Closing the bowl of an aluminium centrifuge rotor at 13,000 rpm, this cover must keep in a spill and go on by hand even when it is 32 °C warmer than the rotor. With heights from the rotor's seat, flat from 207 to 223 mm across, the opening below is 205 mm (H7) and 6 mm deep, the wall outside flares to 227 mm at +5, and tube caps reach up to -14.5 at 105 mm radius. In the middle a 17.9 mm stem passes through, sealed by a 17.5 x 2 mm O-ring; its knob presses with up to 2.4 kN on a 29 mm washer at +3, and a clip 25 mm across lifts the cover by its underside at -3. A 2.5 mm cord seals the seat; the parts are autoclaved at 121 °C, and 300 are made a year.

Warmth makes the lid 205 × 23.4e-6 × 32 = 0.15 mm too large, so the spigot is 204.8 mm (h7), at least 0.2 mm free. It is turned from aluminium 7075-T6, like in expansion to the rotor, and anodised.

The section is a crowned shell with a dished centre. It is 3.3 mm thick at the crown and about 4 mm nearer the middle, which keeps a 225 mm lid light. The dish puts the washer low, and the vault arches over the caps.

The rim cord is a ring of 202 mm bore, stretched 4% round the inner wall of a face groove, which thins it to 2.45 mm. The groove is 2 mm deep and squeezes it by 18% before metal meets metal on the seat. A 21.1 mm groove in the 18.2 mm hole squeezes the stem's ring by 20%. The rim groove's edges are broken 0.2 mm to spare the rubber. A shallow 5 mm drilling on the crown is the place where the lid is balanced.

CAD program (CadQuery, mm):

```python
"""Lid. Heights count from the rotor's foot, so the seat, the brief's zero, is at z = 155."""

from math import radians, tan
import cadquery as cq

POINT = tan(radians(31))  # the slope that a drill leaves
SEAT_R = 111.5
SEAT_Z = 155
SPOT_DEPTH = 0.5
LID_R, LID_FACE_R, LID_EDGE_Z, LID_EDGE_H = 112.5, SEAT_R - 0.5, 158, 4.5
DISH_R, DISH_Z, CROWN, CROWN_ROUND = 22, 158, (84, 182), 45
LID_BOSS_R, LID_BOSS_Z, VAULT, VAULT_EDGE = 17, 152, (79, 175), (95, 169.5)  # the underside
SPIGOT_R, SPIGOT_Z = (99, 102.4), 150  # guides the lid over a land of 3, with room for a warm lid in a chilled rotor
RIM_GROOVE_R = (105.2, 108.2)
RIM_GROOVE_H = 2
EDGE_BREAK, SPIGOT_ROUND = 0.2, 0.5  # on the edges of the rim's groove, and inside the spigot's end
LID_SPOT_D, LID_SPOT_AT, LID_SPOT_ANGLE = 5, (72, 176), -85  # the lid is balanced by itself at this drilling, left unfilled
LID_BORE = 18.2
LID_GROOVE_D = 21.1
LID_GROOVE_W = 2.65
LID_RING_Z = (LID_BOSS_Z + DISH_Z) / 2


def section(*corners):
    """Half section of a round piece, from corners (r, z) or (r, z, radius)."""
    half = cq.Sketch().face(cq.Wire.makePolygon([cq.Vector(c[0], c[1], 0) for c in corners], close=True))
    for r, z, radius in (c for c in corners if len(c) == 3):
        half = half.vertices(cq.selectors.NearestToPointSelector((r, z, 0))).fillet(radius).reset()
    return half


def turned(*corners):
    """Round piece about the z axis, from the corners of its half section."""
    return cq.Workplane("XZ").placeSketch(section(*corners)).revolve(360, (0, 0, 0), (0, 1, 0))


def drilling(d, depth):
    """What a drill takes out, down from z = 0."""
    return turned((0, -depth - POINT * d / 2), (d / 2, -depth), (d / 2, 2), (0, 2))


bore, inside, outside = LID_BORE / 2, *SPIGOT_R
edge = LID_EDGE_Z + LID_EDGE_H
lid = turned((bore, LID_BOSS_Z), (LID_BOSS_R, LID_BOSS_Z, 6), (*VAULT, 30), (*VAULT_EDGE, 9),
             (inside, SPIGOT_Z, SPIGOT_ROUND), (outside - 1, SPIGOT_Z), (outside, SPIGOT_Z + 1), (outside, SEAT_Z), (LID_FACE_R, SEAT_Z),
             (LID_R, LID_EDGE_Z + 0.5), (LID_R, edge, 1.5), (*CROWN, CROWN_ROUND), (DISH_R, DISH_Z, 30), (bore, DISH_Z))

rim_groove = (
    cq.Workplane("XY", origin=(0, 0, SEAT_Z))
    .circle(RIM_GROOVE_R[1])
    .circle(RIM_GROOVE_R[0])
    .extrude(RIM_GROOVE_H)
)
lid = (
    lid.cut(rim_groove)
    .edges("%CIRCLE")
    .filter(lambda e: abs(e.Center().z - SEAT_Z) < 0.01
            and RIM_GROOVE_R[0] - 0.1 < e.radius() < RIM_GROOVE_R[1] + 0.1)
    .chamfer(EDGE_BREAK)
)

ring_groove = (
    cq.Workplane("XY", origin=(0, 0, LID_RING_Z - LID_GROOVE_W / 2))
    .circle(LID_GROOVE_D / 2)
    .extrude(LID_GROOVE_W)
)
lid = lid.cut(ring_groove)

spot = (
    drilling(LID_SPOT_D, SPOT_DEPTH)
    .translate((LID_SPOT_AT[0], 0, LID_SPOT_AT[1]))
    .rotate((0, 0, 0), (0, 0, 1), LID_SPOT_ANGLE)
)
lid = lid.cut(spot)

result = lid
```
